On a bench syringe pump this block holds the barrel, 6 to 32 mm outside, while the plunger is pushed with 133 N and the barrel's flange bears on the block's inner face. From its underside, its middle plane and that face, two 7.92 mm guide rods enter 11 mm up and 28.5 mm to each side, end 10 mm deep and set the distance to the opposite block; a 10 mm bush for the lead screw's tail sits between them, down to 12 mm; and the deck has M4 screws 20 mm to each side, 6 and 29 mm deep. A 7.96 mm clamp post slides upright 28.5 mm to the rear and 19 mm deep, pulled down by a 12.5 mm spring below the block with up to 22 N, which its arm puts on the barrel 28.5 mm away; users wipe it with 70% ethanol, and 1,000 are made yearly.

One block has to locate rods, screw, clamp and barrel to each other, so I mill it from 6061-T6 bar and anodise it.

The V is 90°. A 32 mm barrel touches it 11.3 mm from the middle, and the flanks stay straight to 17.2 mm. A 6 mm barrel touches at 2.1 mm, outside the small root radius. The flanks would meet 20.5 mm up, which leaves 5.1 mm of metal over the bush; a higher V would only lengthen the push's lever.

The rod seats are bored to a depth of 10 mm, because the rods bottom in them and so space the blocks. Set screws from below hold them.

The block is 39.5 mm high and guides the post over 36 mm. With friction of 0.15, the barrel gets 22 / (1 + 0.3 × 28.5 / 36) = 18 N; half the guide would leave 15 N. The last 3.5 mm are opened to 13 mm and centre the spring.

The part in OpenSCAD (millimetres):

```openscad
// V-block.

$fn = 96;

AXIS_H = 11;
ROD_X = 28.5;
ROD_BORE = 8;
BLOCK_R = 3;
VEE_W = 80;
VEE_T = 38;
VEE_H = 39.5;
VEE_ROOT = 20.5;
VEE_ROOT_R = 1.5;
VEE_BLEND = 6;
ROD_SEAT = 10;
SET_SCREW_Y = 5;
MOUNT_X = 20;
VEE_MOUNTS = [6, 29];
MOUNT_DEPTH = 10;
TAIL_OD = 10;
TAIL_BUSH_L = 8;
TAIL_SUNK = 4;
TAIL_SEAT = TAIL_SUNK + TAIL_BUSH_L;  // the bush is pressed down to the seat's floor
DOWEL_X = 14;
DOWEL_Z = 17;
DOWEL_D = 3.2;
SPARE_DEPTH = 8;  // spare holes
VEE_SPARE = [10.5, 20.5];
POST_X = -28.5;
POST_D = 8;
GUIDE_L = 36;
SPRING_BORE = 13;
eps = 0.01;

function unit(v) = v / norm(v);

// The points of corner p, rounded by r, between its neighbours a and b.
function rounded(a, p, b, r, steps = 24) =
    r == 0 ? [p] :
    let (
        u = unit(a - p),
        v = unit(b - p),
        half = acos(u * v) / 2,
        centre = p + unit(u + v) * r / sin(half),
        start = p + u * r / tan(half) - centre,
        from = atan2(start.y, start.x),
        sweep = sign(v.x * u.y - v.y * u.x) * (180 - 2 * half)
    )
    [for (i = [0 : steps])
        let (t = from + sweep * i / steps)
        centre + r * [cos(t), sin(t)]];

// A face through corners [x, z, radius].
module outline(corners) {
    n = len(corners);
    xz = [for (c = corners) [c.x, c.y]];
    polygon([for (i = [0 : n - 1])
        each rounded(xz[(i + n - 1) % n], xz[i], xz[(i + 1) % n], corners[i].z)]);
}

// A whole outline from its right half, which runs upward.
function mirrored(half) = concat(
    half,
    [for (i = [len(half) - 1 : -1 : 0]) if (half[i].x != 0) [-half[i].x, half[i].y, half[i].z]]
);

// The room of a plain blind hole down from z = 0.
module bore(d, depth) {
    translate([0, 0, -depth])
        cylinder(d = d, h = depth + eps);
}

// The room of a blind hole down from z = 0, with the drill's point and a tapped mouth.
module drilled(d, depth, thread = 0, tapped = 0) {
    mouth = thread > 0
        ? [[thread / 2, eps], [thread / 2, -tapped], [d / 2, -tapped]]
        : [[d / 2, eps]];
    rotate_extrude()
        polygon(concat([[0, eps]], mouth, [[d / 2, -depth], [0, -depth - 0.3 * d]]));
}

// Rod seats, set screws and deck screws of an end block.
module block_holes(mounts) {
    for (x = [-ROD_X, ROD_X]) {
        translate([x, 0, AXIS_H])
            rotate([90, 0, 0])
                bore(ROD_BORE, ROD_SEAT);
        translate([x, SET_SCREW_Y, -eps])
            cylinder(d = 3, h = AXIS_H + eps);
    }
    for (x = [-MOUNT_X, MOUNT_X], y = mounts)
        translate([x, y, 0])
            rotate([180, 0, 0])
                drilled(3.3, MOUNT_DEPTH + 2, 4, MOUNT_DEPTH);
}

VEE_OUTLINE = mirrored([
    [VEE_W / 2, 0, 0],
    [VEE_W / 2, VEE_H, BLOCK_R],
    [VEE_H - VEE_ROOT, VEE_H, VEE_BLEND],
    [0, VEE_ROOT, VEE_ROOT_R]
]);

difference() {
    translate([0, VEE_T, 0])
        rotate([90, 0, 0])
            linear_extrude(VEE_T)
                outline(VEE_OUTLINE);

    translate([0, 0, AXIS_H])
        rotate([90, 0, 0])
            bore(TAIL_OD, TAIL_SEAT);

    for (x = [-DOWEL_X, DOWEL_X])
        translate([x, 0, DOWEL_Z])
            rotate([90, 0, 0])
                drilled(DOWEL_D, SPARE_DEPTH);

    translate([VEE_W / 2, VEE_SPARE[0], VEE_SPARE[1]])
        rotate([0, 90, 0])
            drilled(3.3, SPARE_DEPTH + 2, 4, SPARE_DEPTH);

    translate([POST_X, VEE_T / 2, -eps]) {
        cylinder(d = POST_D, h = VEE_H + 2 * eps);
        cylinder(d = SPRING_BORE, h = VEE_H - GUIDE_L + eps);
    }

    block_holes(VEE_MOUNTS);
}
```
